This lid closes the coolant space of a processor cold plate and carries its two hose fittings.

Measured from the centre of its underside, x across and y along:
- It drops into a 56.3 × 79.3 mm recess, corner radius 4.15, in a copper base, and is joined there for life.
- The base has two chambers, 50 × 9.5 mm and 2.95 mm deep, centred at y ±31.75. Between them run fine channels and two solid ribs, 2.4 mm wide, at x ±8.2.
- Two fittings, 14.5 × 9.5 mm in plan, stand at y ±33. Each has a tube, 6.45 mm across and 2.5 mm long, at y ±32.2, which must not stick out into the chamber. They must fit only one way round.
- Other parts start at y ±40.
- Proof pressure 10.5 bar; flow 1 l/min.
- 10,000 a year.

The cover is copper, like the base, so both grow alike in the brazing furnace. It is milled from plate, underside first, because that flat face makes the joint on rim and ribs.

Its 4 mm thickness is a stack. A 0.5 mm seat locates each fitting, 2.5 mm of metal takes the fitting's tube at full length, and a 1 mm pocket below deepens each chamber by a third, so coolant spreads sideways more easily. Over the 14 mm spans between ribs, 10.5 bar gives only 1.05 × 14² / (2 × 4²) = 6.4 MPa. The weakest place is over the chambers, where 2.5 mm is left under the seats. Taken as a strip across the 9.5 mm, fixed at the rim and merely propped at its inner edge, it sees 6 × 1.05 × 9.5² / (8 × 2.5²) = 11 MPa. Copper left soft by the furnace yields at about 30 MPa, so this holds too.

The port holes are 6.5 mm, which leaves 0.025 mm a side for braze. A groove round each mouth holds a ring of filler wire. Each hole sits 0.8 mm off its seat's centre, so a fitting turned round will not go in.

CAD program (OpenSCAD, mm):

```openscad
// Cover.

$fn = 96;

SEAT_DEPTH = 0.5;
SEAT_PLAY = 0.15;
SOCKET_D = 6.5;
SPIGOT_L = 2.5;
GROOVE_D = 7.6;
GROOVE_DEPTH = 0.6;
FIN_L = 54;
CHAMBER_L = 9.5;
CHAMBER_W = 50;
CHAMBER_R = 2.2;
CHAMBER_Y = (FIN_L + CHAMBER_L) / 2;
COVER_W = 56;
COVER_L = 79;
COVER_T = 4;
COVER_R = 4;
POCKET_DEPTH = COVER_T - SEAT_DEPTH - SPIGOT_L;
BLOCK_Y = 33;
BLOCK_W = 14.5;
BLOCK_L = 9.5;
BLOCK_R = 1;
PORT_OFFSET = 0.8; // from the seat's centre toward the cover's, so a fitting goes in only one way round
EDGE = 0.4; // a chamfer for a round too small for the cutters
PORT_Y = BLOCK_Y - PORT_OFFSET;
eps = 0.01;

module rounded_rect(w, l, r) {
    offset(r = r)
        square([w - 2 * r, l - 2 * r], center = true);
}

module chambers() {
    for (y = [-CHAMBER_Y, CHAMBER_Y])
        translate([0, y, -eps])
            linear_extrude(POCKET_DEPTH + eps)
                rounded_rect(CHAMBER_W, CHAMBER_L, CHAMBER_R);
}

module seats() {
    for (y = [-BLOCK_Y, BLOCK_Y])
        translate([0, y, COVER_T - SEAT_DEPTH])
            linear_extrude(SEAT_DEPTH + eps)
                rounded_rect(BLOCK_W + 2 * SEAT_PLAY, BLOCK_L + 2 * SEAT_PLAY, BLOCK_R + SEAT_PLAY);
}

module ports() {
    for (y = [-PORT_Y, PORT_Y])
        translate([0, y, 0]) {
            translate([0, 0, -eps])
                cylinder(d = SOCKET_D, h = COVER_T);
            translate([0, 0, COVER_T - SEAT_DEPTH - GROOVE_DEPTH])
                cylinder(d = GROOVE_D, h = GROOVE_DEPTH + eps);
        }
}

module plate() {
    hull() {
        linear_extrude(COVER_T - EDGE)
            rounded_rect(COVER_W, COVER_L, COVER_R);
        linear_extrude(COVER_T)
            rounded_rect(COVER_W - 2 * EDGE, COVER_L - 2 * EDGE, COVER_R - EDGE);
    }
}

module cover() {
    difference() {
        plate();
        chambers();
        seats();
        ports();
    }
}

cover();
```
